A swinging frame sets a trailer's wheel brake through this link and a spring.

Datum is the pin on the brake's lever, 10 mm in diameter. The swinging frame's pin, also 10 mm, starts 286.5 mm behind it. In use it comes up to 74 mm closer while the brake lever may stand still. The link must let that happen, with the spring supplying the force.

The spring hooks on the brake pin and on a 9.5 mm post that the link carries 205 mm ahead of it. The spring's line lies 16.6 mm beside the link's face. It pulls with 370 N, or 506 N if the brake seizes.

The link hangs low beside the wheel, in mud and wash water. The post is welded steel. Two per machine, 80 a year.

Lost motion is the point of this part, so the brake pin runs in a slot and not a hole. The slot lets the pin travel 80 mm, 6 more than the 74 needed, and is 10.4 mm wide to leave room for zinc beside a 10 mm pin. The rear hole is 10.2 mm and is masked from the zinc, which would take nearly 0.2 mm of it.

A flat S235 bar, 6.35 × 31.75 mm and 521 mm long, is laser-cut in one pass and galvanised with its post welded on.

The spring pulls 19.8 mm from the bar's middle plane, so it bends the bar sideways. At the slot 21.35 mm of width remains: 506 N × 19.8 mm = 10 N·m gives 70 MPa. Its cut edges need breaking by hand.

The part in CadQuery (millimetres):

```python
"""Brake bar. From the brake's pin, with x toward the pin of the swinging frame, which is called the hoop here."""

import math
import cadquery as cq

THICK = 6.35
S32 = 31.75
HOOP_PIVOT = (390, 265)
BRAKE_PIN = (95, 147)
HOOP_LEAN = 4.5
FOOT_PIN = -110
BRAKE_SLOT = 80
BRAKE_SPRING = (30, 4, 205)


def sin(degrees):
    return math.sin(math.radians(degrees))


def cos(degrees):
    return math.cos(math.radians(degrees))


def polar(radius, angle, about=(0, 0)):
    return about[0] + radius * cos(angle), about[1] + radius * sin(angle)


def bearing(a, b):
    return math.degrees(math.atan2(b[1] - a[1], b[0] - a[0]))


def on_hoop(point):
    """A point of the hoop in the machine's side view."""
    return polar(math.hypot(*point), bearing((0, 0), point) - HOOP_LEAN, HOOP_PIVOT)


BRAKE_BAR_LONG = math.dist(BRAKE_PIN, on_hoop((0, FOOT_PIN)))

bar = (
    cq.Workplane("XY", origin=(-BRAKE_SPRING[2] - 15, 0, 0))
    .box(BRAKE_SPRING[2] + BRAKE_BAR_LONG + 30, S32, THICK, centered=(False, True, True))
    .edges("|Z")
    .fillet(12)
)
slot = (
    cq.Workplane("XY")
    .center((0.2 + BRAKE_SLOT) / 2, 0)
    .slot2D(BRAKE_SLOT - 0.2 + 2 * 5.2, 2 * 5.2)
    .extrude(THICK, both=True)
)
pin_hole = cq.Workplane("XY").center(BRAKE_BAR_LONG, 0).circle(10.2 / 2).extrude(THICK, both=True)

result = bar.cut(slot).cut(pin_hole)
```
